This gear steers one wheel of a driverless cart carrier, endlessly, driven by a 38-tooth pinion of module 1.5 whose axis is 94.5 mm away. Measured from the steering axis and the top of the wheel's fork, the fork offers a face at x ±32, y 28 to 52, with M5 threads at x ±20, y 34 and 46, and 4 mm dowels at x ±27, y 40. Above, at 9 mm, sits a slewing ring: inner ring 35 bore and 63 outside, four M4 screws on a 45 mm circle; its outer ring must run free. A 14 mm slip ring stub on the axis sends two leads to an 18 x 17 mm plug, which drops into the fork at y 40 to 57. The tyre runs 2 mm below the gear. Steering torque peaks at 20 N m; the wheel carries 1,560 N. Eight a year.

The centre distance fixes 88 teeth. At 20 N m the tooth force is 20 / 0.066 = 303 N, which C45 takes unhardened on an 8 mm face. The blank is turned and milled, then hobbed and blackened.

A 60 mm land, 1 mm high, carries the inner ring and keeps the gear off the outer one. A pilot 4 mm high centres the ring.

The M5 heads sink 5 mm, flush with the top, so they clear the bearing. One dowel gets a round hole and the other a short slot, so that small errors in their spacing do not jam.

The leads lie in a groove 10 mm wide, laid in from above. Its 2 mm floor shields them from the tyre. The groove ends in a 21 x 21 mm window for the plug, almost 6 mm inside the tooth roots.

The model, in build123d:

```python
"""Crown gear. The slip ring's leads are laid from above into a groove whose floor shields them from the tyre, and bedded in silicone.
z counts from the floor; the top of the fork, on which the gear lies, is at z = 127."""

import math
from build123d import *

FORK_SCREWS = [(x, y) for x in (-20, 20) for y in (34, 46)]
FORK_DOWELS = [(-27, 40), (27, 40)]
MODULE = 1.5
CROWN_TEETH = 88
BACKLASH = 0.1
CROWN_Z, CROWN_T, CROWN_LAND = 127, 8, 60
CROWN_GROOVE, CROWN_WINDOW = (10, 129), (-10.5, 10.5, 37, 58, 4.2)  # width and floor of the leads' groove; their plug's way down to the fork
SLEW = (35, 95, 15)
SLEW_Z = CROWN_Z + CROWN_T + 1
SLEW_PCD = (45, 83)
SLIP_STUB = 14
CLEAR = {3: 3.4, 4: 4.5, 5: 5.5, 6: 6.6, 8: 9}
COUNTERBORE = {3: 6.5, 4: 8, 5: 10, 6: 11, 8: 15}
LEAD_IN = 0.5
SLIP = 0.04
DOWEL_FLOAT = 0.5  # each way, in the slot for the second dowel of a pair
X = Vector(1, 0, 0)
Z = Vector(0, 0, 1)
BELOW = (Align.CENTER, Align.CENTER, Align.MAX)
SIDES = (-1, 1)


def outline(*corners):
    """A face through (x, y) corners; a third number rounds that corner."""
    with BuildSketch() as sketch:
        Polygon(*[c[:2] for c in corners], align=None)
        for x, y, radius in [c for c in corners if len(c) == 3 and c[2]]:
            fillet(sketch.vertices().sort_by_distance((x, y, 0))[0], radius)
    return sketch.sketch


def window(x0, x1, y0, y1, radius=0):
    return outline((x0, y0, radius), (x1, y0, radius), (x1, y1, radius), (x0, y1, radius))


def slab(face, start, end, plane=Plane.XY, mode=Mode.ADD):
    extrude(plane.offset(start) * face, end - start, dir=plane.z_dir, mode=mode)


def turned(*corners):
    """Revolves (diameter, z) corners about z; a third number chamfers that corner, or rounds it if negative."""
    with BuildSketch(Plane.XZ) as section:
        Polygon(*[(c[0] / 2, c[1]) for c in corners], align=None)
        for d, z, edge in [c for c in corners if len(c) == 3]:
            (chamfer if edge > 0 else fillet)(section.vertices().sort_by_distance((d / 2, z, 0))[0], abs(edge))
    revolve(section.sketch, Axis.Z)


def facing(spot, way):
    return Location(Plane(spot, z_dir=way))


def circle(diameter, z, count=4, start=45, x=0):
    return [Vector(x, 0, z) + X.rotate(Axis.Z, start + 360 * k / count) * diameter / 2 for k in range(count)]


def level(spots, z):
    return [Vector(*tuple(p)[:2], z) for p in spots]


def drill(spots, out, diameter, depth):
    """Holes that enter at the spots of a face whose normal is out."""
    with Locations(*[facing(p, out) for p in spots]):
        Cylinder(diameter / 2, depth, align=BELOW, mode=Mode.SUBTRACT)


def dowel_slot(spots, z):
    """Centres of the ends of the slot for a pair's second dowel; it points at the first."""
    first, second = level(spots, z)
    return [second + (second - first).normalized() * s * DOWEL_FLOAT for s in SIDES]


def dowel_holes(spots, diameter, z0, z1):
    """A round hole and a slot, which go onto two dowels that are pressed into another piece."""
    drill(level(spots[:1], z1), Z, diameter, z1 - z0)
    with BuildSketch() as sketch:
        SlotCenterPoint(spots[1], dowel_slot(spots, 0)[1], diameter + SLIP)
    slab(sketch.sketch, z0, z1, mode=Mode.SUBTRACT)


def counterbore(spots, out, size, sunk, depth):
    drill(spots, out, CLEAR[size], depth)
    drill(spots, out, COUNTERBORE[size], sunk)


def cone(spots, out, mouth, depth):
    with Locations(*[facing(p, out) for p in spots]):
        Cone(mouth / 2 - depth, mouth / 2, depth, align=BELOW, mode=Mode.SUBTRACT)


def seat(spots, out, diameter, depth):
    """A bore with a lead-in."""
    drill(spots, out, diameter, depth)
    cone(spots, out, diameter + 2 * LEAD_IN, LEAD_IN)


def gear_face(teeth):
    """Involute spur gear, 20 degrees, with a tooth on +x."""
    pitch, pressure = MODULE * teeth / 2, math.radians(20)
    base, root, tip = pitch * math.cos(pressure), pitch - 1.25 * MODULE, pitch + MODULE

    def flank(radius, tooth, side):
        roll = math.acos(min(base / radius, 1))
        half = (math.pi * MODULE / 2 - BACKLASH) / (2 * pitch) + math.tan(pressure) - pressure - math.tan(roll) + roll
        angle = 2 * math.pi * tooth / teeth + side * half
        return radius * math.cos(angle), radius * math.sin(angle)

    with BuildSketch() as sketch:
        with BuildLine():
            for k in range(teeth):
                for side in SIDES:
                    ThreePointArc(*[flank(r, k, side) for r in (root, pitch, tip)])
                Line(flank(tip, k, -1), flank(tip, k, 1))
                Line(flank(root, k, 1), flank(root, (k + 1) % teeth, -1))
        make_face()
    return sketch.sketch


top, pilot = CROWN_Z + CROWN_T, SLEW[0] - SLIP
width, floor = CROWN_GROOVE
with BuildPart() as crown:
    slab(gear_face(CROWN_TEETH), CROWN_Z, top)
    turned((0, top), (CROWN_LAND, top), (CROWN_LAND, SLEW_Z), (pilot, SLEW_Z), (pilot, SLEW_Z + 4, LEAD_IN), (0, SLEW_Z + 4))
    seat([(0, 0, SLEW_Z + 4)], Z, SLIP_STUB, SLEW_Z + 4 - CROWN_Z)
    drill(circle(SLEW_PCD[0], SLEW_Z), Z, 4, SLEW_Z - CROWN_Z)
    counterbore(level(FORK_SCREWS, top), Z, 5, 5, CROWN_T)
    dowel_holes(FORK_DOWELS, 4, CROWN_Z, top)
    slab(window(-width / 2, width / 2, 0, CROWN_WINDOW[2] + width), floor, SLEW_Z + 4, mode=Mode.SUBTRACT)
    slab(window(*CROWN_WINDOW), CROWN_Z, top, mode=Mode.SUBTRACT)

result = crown.part
```
